- Houses the receiver of an infrared foam detector beside a glass vessel. Users slide it up and down two posts, clamp it, and pull it off away from the glass.
- Datum: midway between the posts; x toward the glass, y across, z up.
- Posts: steel, 10 mm, upright, at y ±55. Glass at x 14.
- Two knobs press the posts from outside, along y at z 0: M5 studs 16 long, in inserts 6 x 8 mm.
- Circuit board 57 x 25 mm, back at x -10.5; screws at y ±24.5 in inserts 4 x 4 mm.
- Cover facing the glass: 60.8 x 32.8 x 3 mm, on a gasket pressed to 1.4 mm.
- Two 3 mm lamps at y ±8.5, z 8, visible from outside.
- M8 socket underneath, at x -4, y -16.
- Splashes; no steam. 300 a year.

One piece has to be box, clamp and spring. PA12 bends without cracking, and powder printing makes the undercut hooks without a mould.

The box is 64 x 36 mm with 2.5 mm walls. It ends at x 8, 6 mm short of the glass. A rebate takes gasket and cover flush. Two pillars carry the board; the outer wall has 3.2 mm holes for the lamps, the underside one of 8.4 mm for the socket.

An arm on each side ends in a hook that opens toward the glass. Its seat has a radius of 5.2 mm, and a small lip makes the posts spring 0.2 mm aside, so the case stays on with slack knobs.

A user could break a hook by overtightening. So each knob's boss ends at y 74.8. The stud meets the post when the knob is still 1.2 mm away; it takes up 0.2 mm of play, springs the hook by 1 mm, then lands.

The model, in CadQuery:

```python
"""Sensor case."""

import cadquery as cq

LEG_D = 10
LEG_Y = 55
CASE_FRONT = -17
CASE_BACK = 8
CASE_W = 64
CASE_H = 36
CASE_WALL = 2.5
ARM_FRONT, ARM_H, ARM_END, KNOB_STUD = -11, 21, 68, 16
KNOB_SEAT = LEG_Y + LEG_D / 2 + KNOB_STUD
ARM_BOSS = KNOB_SEAT - 1.2  # the knob lands here once it has sprung the hook by 1, and can't break it
LAMPS = [(8.5, 8), (-8.5, 8)]
SOCKET_AT = (-4, -16)
BOARD_X = -10.5
BOARD_SCREW_Y = 24.5
COVER_T = 3
GASKET_ROOM = 1.4
REBATE = 1.2

ROOM_W, ROOM_H = CASE_W - 2 * CASE_WALL, CASE_H - 2 * CASE_WALL
OPENING_W, OPENING_H, GASKET_X = ROOM_W + 2 * REBATE, ROOM_H + 2 * REBATE, CASE_BACK - COVER_T - GASKET_ROOM
BOARD_SCREWS = [(side * BOARD_SCREW_Y, 0) for side in (-1, 1)]


def across(x):
    return cq.Workplane("YZ", origin=(x, 0, 0))


def pocket(w, h, r, x):
    """A rounded pocket from the back of the case down to x."""
    outline = cq.Sketch().rect(w, h).vertices().fillet(r)
    return across(x).placeSketch(outline).extrude(CASE_BACK - x)


def arm_barrels(d, y0, y1):
    """A round step from y0 out to y1 on the +Y arm."""
    return cq.Workplane("XZ", origin=(0, y0, 0)).circle(d / 2).extrude(y0 - y1)


def make_emitter_case():
    """The shell with its two arms, which hook on the legs."""
    half = [(CASE_W / 2, -CASE_H / 2), (CASE_W / 2 + 8, -ARM_H / 2), (ARM_END, -ARM_H / 2), (ARM_END, ARM_H / 2),
            (CASE_W / 2 + 3, ARM_H / 2), (CASE_W / 2 + 1, CASE_H / 2)]
    outline = half + [(-y, z) for y, z in reversed(half)]
    face = cq.Sketch().polygon(outline + outline[:1]).vertices().fillet(3)

    half = [(CASE_BACK, ARM_END + 1), (ARM_FRONT, ARM_END + 1), (ARM_FRONT, CASE_W / 2 + 12), (CASE_FRONT, CASE_W / 2 - 1)]
    outline = half + [(x, -y) for x, y in reversed(half)]
    bends = cq.selectors.BoxSelector((CASE_FRONT - 1, -LEG_Y, -1), (0, LEG_Y, 1))
    plan = cq.Sketch().polygon(outline + outline[:1]).vertices(bends).fillet(6)

    shell = (
        across(CASE_FRONT)
        .placeSketch(face)
        .extrude(CASE_BACK - CASE_FRONT)
        .intersect(cq.Workplane("XY").placeSketch(plan).extrude(CASE_H, both=True))
    )
    shell = (
        shell.edges()
        .filter(lambda e: e.BoundingBox().xmax < ARM_FRONT + 0.1 and e.BoundingBox().ylen > 0.01)
        .fillet(1.5)
    )

    shell = shell.cut(pocket(ROOM_W, ROOM_H, 2, CASE_FRONT + CASE_WALL))
    shell = shell.cut(pocket(OPENING_W, OPENING_H, 3, GASKET_X))

    shell = shell.union(across(CASE_FRONT + 1).pushPoints(BOARD_SCREWS).circle(4).extrude(BOARD_X - CASE_FRONT - 1))
    shell = shell.cut(across(CASE_FRONT + 1.5).pushPoints(BOARD_SCREWS).circle(2).extrude(BOARD_X - CASE_FRONT - 1.5))

    boss = arm_barrels(13, ARM_END, ARM_BOSS).faces(">Y").edges().chamfer(0.5)
    bore = arm_barrels(5.6, LEG_Y, ARM_BOSS).union(arm_barrels(6, ARM_BOSS - 8, ARM_BOSS))
    shell = shell.union(boss).union(boss.mirror("XZ"))
    shell = shell.cut(bore).cut(bore.mirror("XZ"))

    # the seat into which the knob presses the leg
    seats = (
        cq.Workplane("XY")
        .pushPoints([(0, LEG_Y), (0, -LEG_Y)])
        .circle(LEG_D / 2 + 0.2)
        .extrude(CASE_H, both=True)
    )
    # the legs spring 0.2 over its lip
    slots = (
        cq.Workplane("XY")
        .pushPoints([(CASE_BACK, LEG_Y + 0.5), (CASE_BACK, -LEG_Y - 0.5)])
        .slot2D(2 * CASE_BACK + LEG_D + 0.6, LEG_D + 0.6)
        .extrude(CASE_H, both=True)
    )
    shell = shell.cut(seats).cut(slots)

    socket = (
        cq.Workplane("XY", origin=(0, 0, -CASE_H / 2))
        .center(*SOCKET_AT)
        .circle(8.4 / 2)
        .extrude(CASE_WALL)
    )
    return shell.cut(socket)


lamp_holes = across(CASE_FRONT).pushPoints(LAMPS).circle(1.6).extrude(CASE_WALL)

result = make_emitter_case().cut(lamp_holes)
```
